Each leg of a nursery chest ends in an upright steel tube, cut square 12 mm above the floor. Its outside diameter is 25 mm, and its bore is nominally 22.0 mm, uncoated, and varies a little from batch to batch. Your part closes that end and stands on the floor.

It normally carries 250 N, or 600 N when a child climbs on an open drawer, and sees a sideways push of 200 N when the chest is dragged. It must not scratch a wooden floor. It must stay in when the chest is lifted, without glue, and go in with a simple press in the factory. Nothing inside the tube limits its depth for the first 70 mm. The visible part should carry on the tube's outline. Quantity: 20,000 a year.

PP is soft enough for floors and tough when knocked, and 20,000 a year pays for a mould.

A smooth plug would be loose in one batch of tube and jam in the next. So the spigot is 21.4 mm, clear of the bore, and carries twelve V-shaped ribs that crush to fit. Their crests measure 22.5 mm at the shoulder and taper with the 0.5 degree draft. Over the last 2.3 mm they run down to the spigot, as a lead-in for the press.

The spigot is 15 mm long. The ribs run along the mould's pull, so they make no undercut, and the mould parts at the shoulder.

Below the shoulder is a 12 mm high dome, flush with the 25 mm tube, with a 7 mm flat on the floor. A core 17.5 mm wide with a round end leaves walls of about 2 mm in the spigot and 3 to 4 mm in the dome, which limits sink marks.

The model, in CadQuery:

```python
"""Foot. A domed cap; the ribs of its spigot run along the mould's pull, and grip in the raw tube."""

import math
import cadquery as cq

LEG_D = 25
LEG_WALL = 1.5
FOOT_H, FOOT_FLAT = 12, 7
SPIGOT_D, SPIGOT_L, FOOT_BORE, FOOT_DRAFT = 21.4, 15, 17.5, 0.5
RIBS, RIB_H, RIB_TIGHT, RIB_LEAD = 12, 1, 0.5, 3  # V-shaped crush ribs take up the scatter of the tube's bore

top, taper = FOOT_H + SPIGOT_L, SPIGOT_L * math.tan(math.radians(FOOT_DRAFT))
core, tip, crest = FOOT_BORE / 2 - taper, SPIGOT_D / 2 - taper, LEG_D / 2 - LEG_WALL + RIB_TIGHT / 2
diag = math.sqrt(0.5)

lead_in = cq.Solid.makeCone(
    tip + (crest - tip) * SPIGOT_L / RIB_LEAD, tip, SPIGOT_L, pnt=cq.Vector(0, 0, FOOT_H)
)
ribs = (
    cq.Workplane("XY", origin=(0, 0, FOOT_H))
    .polarArray(crest - RIB_H, 0, 360, RIBS)
    .polygon(4, 2 * RIB_H)
    .extrude(SPIGOT_L, taper=FOOT_DRAFT)
    .intersect(cq.Workplane(obj=lead_in))
)

foot = (
    cq.Workplane("XZ")
    .moveTo(LEG_D / 2, FOOT_H)
    .lineTo(SPIGOT_D / 2, FOOT_H)
    .lineTo(tip, top)
    .lineTo(FOOT_BORE / 2, top)
    .lineTo(core, FOOT_H)
    .threePointArc((core * diag, FOOT_H - core * diag), (0, FOOT_H - core))
    .lineTo(0, 0)
    .lineTo(FOOT_FLAT / 2, 0)
    .threePointArc((LEG_D / 2 * diag, FOOT_H - LEG_D / 2 * diag), (LEG_D / 2, FOOT_H))
    .close()
    .revolve(360, (0, 0, 0), (0, 1, 0))
    .union(ribs)
)

result = foot
```
